The front axle of a 12 kg robotic mower hangs under the tub, rocks about a lengthwise pin, and must sink when the nose is lifted so that sensors notice. This part joins axle and tub.

Datum: the tub's flat roof above the axle, over the pin's middle.
- The roof has 4.5 mm holes for M4 screws from inside at (±10, ±12), x across and y lengthwise, and 4.8 mm pegs at (0, ±12).
- Pin: Ø10, 38 mm below the roof, with 5 mm of free drop.
- The axle housing is 49.6 mm long over its ribs at x ±12, which reach 24.4 mm above and below the pin.
- Both wheel motors at peak twist the housing with 14 N·m about the wheels' axis; this part must hold it.
- Wet grass and grit. 30,000 a year.

Two legs, one ahead of the housing and one behind, can carry the pin and also stop the housing from twisting. That is a U, and one strip of galvanised steel makes it: pierced, trimmed and bent in a progressive die.

The inside is 50 mm, which leaves the housing's ribs 0.2 mm at each end. The legs reach 65 mm down, past the ribs' lower ends at 62.4 with the axle up.

The strip is 38 × 3 mm. The twist presses one leg's foot outwards with 14 N·m / 46 mm = 304 N; at the slot, 23 mm higher, that is 7 N·m on 27.9 × 3² / 6 = 42 mm³, or 167 MPa. At the bend, 55 mm above the load, it is 16.7 N·m on 38 × 3² / 6 = 57 mm³, or 293 MPa; the pin's head and clip leave the legs 0.5 mm of play, too much to count on their help. Common galvanised steel, DX51D, has no warranted yield point and may stay bent there, so in that steel the bracket cannot be relied on to hold the twist. The strip is therefore HX420LAD+Z, which yields at 420 MPa or more, with clinch nuts rated for its hardness. It springs back more than soft steel, so the die overbends the legs to keep the 50 mm between them. The bend still has to be tested.

Slots 10.1 mm wide and 15.1 long give the pin its 5 mm drop. Four clinch nuts take the screws, so nobody holds a nut under the roof, and two 5 mm holes find the pegs.

The part in CadQuery (millimetres):

```python
"""Pivot bracket. Its origin is on the face under the tub's roof.."""

import cadquery as cq


def pair(*points):
    """Each point and its mirror image across the centre line."""
    return [(side * p[0], *p[1:]) for p in points for side in (1, -1)]


WHEEL_R = 103
AXLE_Z = WHEEL_R
ROOF_Z = 141
PIVOT_D = 10
PIVOT_Y = 25
PIVOT_W, PIVOT_T = 38, 3  # the pivot bracket's legs bear the torque of both wheel motors, so the strip is HX420LAD+Z
PIVOT_SCREWS = pair((10, 12), (10, -12))
PIVOT_PEGS, PEG_D = [(0, 12), (0, -12)], 5
AXLE_DROP = 5  # when the nose is lifted, the axle's pin slides down this far in its bracket
CLINCH_D = 5.4  # for M4 clinch nuts rated for the strip's hardness
PIN_PLAY = 0.1


def bent_channel(half, depth, thickness, radius):
    """A strip bent to a U that hangs from z = 0; half is its inner half width."""
    outer = (
        cq.Workplane("XY")
        .box(PIVOT_W, 2 * (half + thickness), depth, centered=(True, True, False))
        .edges("|X and >Z")
        .fillet(radius + thickness)
    )
    inner = (
        cq.Workplane("XY")
        .box(PIVOT_W, 2 * half, depth - thickness, centered=(True, True, False))
        .edges("|X and >Z")
        .fillet(radius)
    )
    return outer.cut(inner).translate((0, 0, -depth))


PIVOT_DROP = ROOF_Z - AXLE_Z
PIVOT_SLOT = (-PIVOT_DROP, -PIVOT_DROP - AXLE_DROP, PIVOT_D + PIN_PLAY)

top, bottom, width = PIVOT_SLOT
slot = (
    cq.Workplane("XZ")
    .center(0, (top + bottom) / 2)
    .slot2D(width + AXLE_DROP, width, 90)
    .extrude(40, both=True)
)

bracket = (
    bent_channel(PIVOT_Y, 65, PIVOT_T, PIVOT_T)
    .edges("|Y and <Z")
    .fillet(5)
    .cut(slot)
    .faces(">Z")
    .workplane(origin=(0, 0, 0))
    .pushPoints(PIVOT_SCREWS)
    .hole(CLINCH_D, 4)
    .faces(">Z")
    .workplane(origin=(0, 0, 0))
    .pushPoints(PIVOT_PEGS)
    .hole(PEG_D, 4)
)

result = bracket
```
